Inside a 480 V, 30 A connector, an insulating block must hold five contact sleeves and guide a plug's pins into them. Distances run back from its front face, and clock positions are seen from there. The plug's shroud passes round it with a 55.6 mm bore; its pins lie on a 30.3 mm circle, one of 8 mm at 7 o'clock and four of 6 mm at 72 degree steps. The sleeves begin at 9 mm (earth), 17 mm (neutral, next anticlockwise from earth) and 19 mm (phases). Their necks are 11.6 mm across for earth and 9.6 mm for the rest, and their shoulders push forward at 48 mm with 150 N in all when a stuck plug is pulled. The housing offers a 53.8 mm bore with a ledge at 54 mm and a key 3 mm wide and 4 mm high at 6 o'clock. A cover behind takes a central post in a 9.2 mm socket with its floor at 52.3 mm, and is drawn up by a central 4.2 × 16 tapping screw whose head seats at 54.8 mm. No finger may touch a live sleeve.

Glass-filled PA6 V0 insulates, resists flame and stays stiff under the screw, and injection moulding forms all five tubes at once.

The outside tapers from 53.4 mm at the ledge to 52.5 mm at the face, inside the 55.6 mm shroud. A notch fits the housing's key and sets the earth at 7 o'clock.

Each sleeve gets its own tube with a wall of at least 1.1 mm, tied to the post and the outer wall by ribs. The tube's end at 48 mm takes the sleeve's shoulder. In front, the entry narrows to 0.8 mm over the pin's diameter: 6.8 mm for live pins, too small for a finger, with a flared mouth to lead the pin in.

The central post has a 3.6 mm pilot hole, 15 mm deep. It is cored from the front as well, which avoids a thick section, and a 2.2 mm web between keeps the screw covered.

The model, in build123d:

```python
"""Contact carrier, built along Z. The front face is at z = 64 and looks toward +Z, so a distance back from it is 64 - z; 12 o'clock is +Y."""

from math import radians, tan
from build123d import *

DRAFT = 0.5
SLOPE = tan(radians(DRAFT))
PITCH_R, EARTH_ANGLE, POLES = 30.3 / 2, 240, 5
PHASE_PIN = 6
EARTH_PIN = 8
FACE_Z = 64
EARTH, NEUTRAL, PHASE = (EARTH_PIN, 8.5), (PHASE_PIN, 16.5), (PHASE_PIN, 18.5)  # pin and entry: they make in this order
CONTACTS = [(EARTH_ANGLE - k * 360 / POLES, *kind) for k, kind in enumerate((EARTH, PHASE, PHASE, PHASE, NEUTRAL))]
THROAT_R = 22.8
SEAT_Z = 10
KEY_W, KEY_H = 3, 4  # clocks the carrier
CARRIER_R, CARRIER_WALL, SHOULDER_Z, POST_R, POST_Z, POST_PILOT_L = 26.7, 2.2, 16, 4.4, 12, 15
FINGER_T = 1.2
SLEEVE_FLOAT = 0.6
SUB = Mode.SUBTRACT


def turned(*profile, angle=360):
    """A profile of (r, z) revolved about Z."""
    with BuildPart() as body:
        with BuildSketch(Plane.XZ):
            Polygon(*profile, align=None)
        revolve(axis=Axis.Z, revolution_arc=angle)
    return body.part


def rounded(body, z, radius):
    """The body with its edges at height z rounded."""
    return body.fillet(radius, body.edges().filter_by(lambda e: e.bounding_box().size.Z < 0.01 and abs(e.center().Z - z) < 0.01))


def cone(r, z0, z1, draft=DRAFT, edge=0):
    """A round of radius r at z0 that narrows toward z1, where its edge may be rounded."""
    body = turned((0, z0), (r, z0), (r - abs(z1 - z0) * tan(radians(draft)), z1), (0, z1))
    return rounded(body, z1, edge) if edge else body


def drafted(outline, z0, z1, draft=DRAFT):
    """An outline at z0 that narrows toward z1."""
    with BuildPart() as body:
        extrude(outline, abs(z1 - z0), taper=draft)
    return Pos(0, 0, z0) * (body.part if z1 > z0 else body.part.mirror(Plane.XY))


def block(x0, x1, y0, y1, z0, z1, corner=0, draft=DRAFT):
    """A rectangle at z0 that narrows toward z1."""
    with BuildSketch() as outline:
        with Locations(((x0 + x1) / 2, (y0 + y1) / 2)):
            RectangleRounded(x1 - x0, y1 - y0, corner) if corner else Rectangle(x1 - x0, y1 - y0)
    return drafted(outline.sketch, z0, z1, draft)


def key_notch():
    return block(-KEY_W / 2 - 0.1, KEY_W / 2 + 0.1, -CARRIER_R - 3, -THROAT_R, SEAT_Z, SEAT_Z + KEY_H + 0.5)


def neck_r(pin):
    return pin / 2 + FINGER_T + SLEEVE_FLOAT


# each sleeve lies in a tube of its own, behind an entry too narrow for a finger
back = FACE_Z - 2.5
grow = (back - SHOULDER_Z) * SLOPE
with BuildPart() as carrier:
    add(cone(CARRIER_R, SEAT_Z, FACE_Z, edge=1.5))
    add(cone(CARRIER_R - CARRIER_WALL, SEAT_Z, back, edge=0.6), mode=SUB)
    add(key_notch(), mode=SUB)
    add(cone(POST_R + (back - POST_Z) * SLOPE, back, POST_Z))
    for angle, pin, entry in CONTACTS:
        bore, nose = neck_r(pin), FACE_Z - entry  # clear of the spring band round the sleeve's fingers when a pin spreads them
        with PolarLocations(PITCH_R, 1, angle):
            add(block(3 - PITCH_R, CARRIER_R - 1.3 - PITCH_R, -0.7 - grow, 0.7 + grow, back, SHOULDER_Z + 0.5))
            add(cone(bore + 1.5 + grow, back, SHOULDER_Z))
            add(turned((0, SHOULDER_Z), (bore + (nose - SHOULDER_Z) * SLOPE, SHOULDER_Z), (bore, nose), (pin / 2 + 0.4, nose),
                       (pin / 2 + 0.6, FACE_Z - 1), (pin / 2 + 1.6, FACE_Z), (0, FACE_Z)), mode=SUB)
    add(cone(3.6 / 2, POST_Z, POST_Z + POST_PILOT_L), mode=SUB)
    add(cone(POST_R - 1.4, FACE_Z, POST_Z + POST_PILOT_L + CARRIER_WALL), mode=SUB)

result = carrier.part
```
